A circuit board in a vibrating model servo is stopped from above by ledges and needs something beneath it that keeps it there, takes up tolerance and insulates it.
The gap is 1.1 mm high, between the board's underside and the top of a 0.8 mm wide rib that runs across the case; the case is 17.4 mm wide inside, and soldered wires pass through the board 6.9 mm to one side of the rib's centre and 6.7 mm to the other. The pad has to stay on the board while the cover is fitted, at 100,000 servos a year.

Foam fits the task: it presses gently over a range of gaps, where a solid spacer would be either loose or too tight. At 1.5 mm thick it is squeezed by 0.4 mm in the 1.1 mm gap, about a quarter of its height, and still pushes if the gap comes out a little larger.

I make it 17 mm wide, nearly the full width of the case, so the board is supported from edge to edge and the pad has 0.2 mm free at each side. It is 7 mm long. The narrow rib then always lands on it, and its edges stay about 3 mm from the centres of the wire holes.

The foam is self-adhesive strip, stuck to the board before the cover goes on. A plain rectangle with 1 mm corner radii is blanked in one stroke of a steel-rule die, and the round corners lift less easily.

The part in FreeCAD (millimetres):

```python
"""Board pad."""

import FreeCAD as App
import Part
from FreeCAD import Vector

WIDTH = 20
WALL = 1.3
PAD_L = 7
PAD_T = 1.5
PAD_W, PAD_R = WIDTH - 2 * WALL - 0.4, 1

pad = Part.makeBox(PAD_L, PAD_W, PAD_T, Vector(-PAD_L / 2, -PAD_W / 2, 0))
corners = [e for e in pad.Edges if abs(e.CenterOfMass.z - PAD_T / 2) < 1e-6]
pad = pad.makeFillet(PAD_R, corners)

result = pad
Part.show(result)
```
